This ring closes a DN200 CF vacuum port and carries a windowed sleeve in its bore. Depths run from the bolt face; sizes are in mm.

- Port: 253 outside, thickness 25, 24 M8 bolts on 231.8. Its knife edge, which this part must mirror, has its tip on 216.9, 0.65 deep, with a 20 degree flank.
- Copper gasket: 222.05 outside, 203.4 inside, 2 thick. Helium from the rim must reach its edge.
- Sleeve, entering from the bolt face: 20.8 high, 159.98 h7 over its top 6, tapering to 159.6 ±0.15 below, standing on a ring from 151 to 152.6. Its top edge, 0.7 thick, lies 1.2 deep and is joined here vacuum-tight. It grows 5 ppm/K.
- Sight line: clear inside 144.
- Load: 2.0 kN from the sleeve, toward the bolt face.
- Ultra-high vacuum inside, room air outside; 50 bakes at 300 °C.
- 200 a year.

The hard part is the joint to a sleeve that grows far less than steel. At 300 °C a 160 mm circle of stainless outgrows it by about 12 ppm/K × 280 K × 160 = 0.54 mm. So I free a lip, 1 mm thick and 12 mm tall, with a groove 2.5 mm wide behind it. The lip bends with the sleeve, and it is thin enough to melt evenly with a 0.7 mm edge.

The material is 304L, turned from a forged ring, which is dense enough for ultra-high vacuum. The bore is 160 H7, with a ledge 22 mm deep: 1.2 plus the sleeve's 20.8. The ledge opens to 148 mm, outside the sight line.

The recess wall is 222.2 mm, which centres the gasket and traps the copper that the flank pushes outward. Knife edge and wall are turned last, in one holding, so that the tool marks run round the seal and not across it. Two grooves, 2 mm wide and 1 mm deep, carry helium in from the rim, midway between the 8.4 mm bolt holes.

The model, in CadQuery:

```python
"""Flange."""

from math import radians, tan
import cadquery as cq

FLANGE_D = 253
FLANGE_T = 25
RIM_CHAMFER = 1
RIM_GROOVE_W = 1
RIM_GROOVE_DEPTH = 0.4
BOLT_CIRCLE = 231.8
BOLT_COUNT = 24
BOLT_START = 180 / BOLT_COUNT
BOLT_HOLE_D = 8.4
BOLT_SINK_D = 9
LEAK_GROOVE_W = 2
LEAK_GROOVE_DEPTH = 1
RECESS_D = 222.2
FLOOR_DEPTH = 1.2
KNIFE_D = 216.9
KNIFE_DEPTH = 0.65
KNIFE_ANGLE = 20
KNIFE_LAND = 0.1  # width of the tip, on which its depth is gauged
KNIFE_BORE = KNIFE_D - KNIFE_LAND
FLANK_D = KNIFE_D + KNIFE_LAND
KNIFE_ROOT_DEPTH = KNIFE_DEPTH + (RECESS_D - FLANK_D) / 2 * tan(radians(KNIFE_ANGLE))
KNIFE_ROOT_R = 0.1  # may wear to 0.5, which is still clear of the crushed gasket
SEAT_D = 160
LIP_W = 1
RELIEF_W = 2.5  # the slimmest cutter that reaches its floor
RELIEF_DEPTH = 12  # under the floor: the lip bends, and shares the growth of a bake with the sleeve
LEDGE_DEPTH = 22  # sets the sleeve's edge level with the lip
BORE_D = 148  # opening on the air side
BORE_CHAMFER = 1.5

flange = (
    cq.Workplane("XY")
    .circle(FLANGE_D / 2)
    .extrude(-FLANGE_T)
    .faces("|Z")
    .edges()
    .chamfer(RIM_CHAMFER)
)

# Stepped bore
flange = (
    flange.faces(">Z")
    .workplane(origin=(0, 0, 0))
    .cboreHole(BORE_D, SEAT_D, LEDGE_DEPTH)
    .faces("<Z")
    .edges(cq.selectors.RadiusNthSelector(0))
    .chamfer(BORE_CHAMFER)
)

# Gasket recess, weld relief and the line round the rim
section = (
    cq.Sketch()
    .polygon([
        (SEAT_D / 2, 0),
        (SEAT_D / 2, -FLOOR_DEPTH),
        (KNIFE_BORE / 2, -FLOOR_DEPTH),
        (KNIFE_BORE / 2, -KNIFE_DEPTH),
        (FLANK_D / 2, -KNIFE_DEPTH),
        (RECESS_D / 2, -KNIFE_ROOT_DEPTH),
        (RECESS_D / 2, 0),
        (SEAT_D / 2, 0),
    ])
    .vertices("<Y")
    .fillet(KNIFE_ROOT_R)
    .reset()
)
recess = cq.Workplane("XZ").placeSketch(section).revolve(360, (0, 0, 0), (0, 1, 0))
relief = (
    cq.Workplane("XY", origin=(0, 0, -FLOOR_DEPTH))
    .circle(SEAT_D / 2 + LIP_W + RELIEF_W)
    .circle(SEAT_D / 2 + LIP_W)
    .extrude(-RELIEF_DEPTH)
)
rim_groove = (
    cq.Workplane("XY", origin=(0, 0, -(FLANGE_T - RIM_GROOVE_W) / 2))
    .circle(FLANGE_D / 2 + RIM_GROOVE_DEPTH)
    .circle(FLANGE_D / 2 - RIM_GROOVE_DEPTH)
    .extrude(-RIM_GROOVE_W)
)
flange = flange.cut(recess).cut(relief).cut(rim_groove)

# M8 bolt holes, chamfered on both faces
for face in (">Z", "<Z"):
    flange = (
        flange.faces(face)
        .workplane(origin=(0, 0, 0))
        .polarArray(BOLT_CIRCLE / 2, BOLT_START, 360, BOLT_COUNT)
        .cskHole(BOLT_HOLE_D, BOLT_SINK_D, 90)
    )

# Two leak-test grooves across the bolt face
leak_grooves = (
    cq.Workplane("XY")
    .rect(FLANGE_D, LEAK_GROOVE_W)
    .extrude(-LEAK_GROOVE_DEPTH)
    .cut(cq.Workplane("XY").circle(RECESS_D / 2).extrude(-LEAK_GROOVE_DEPTH))
)

result = flange.cut(leak_grooves)
```
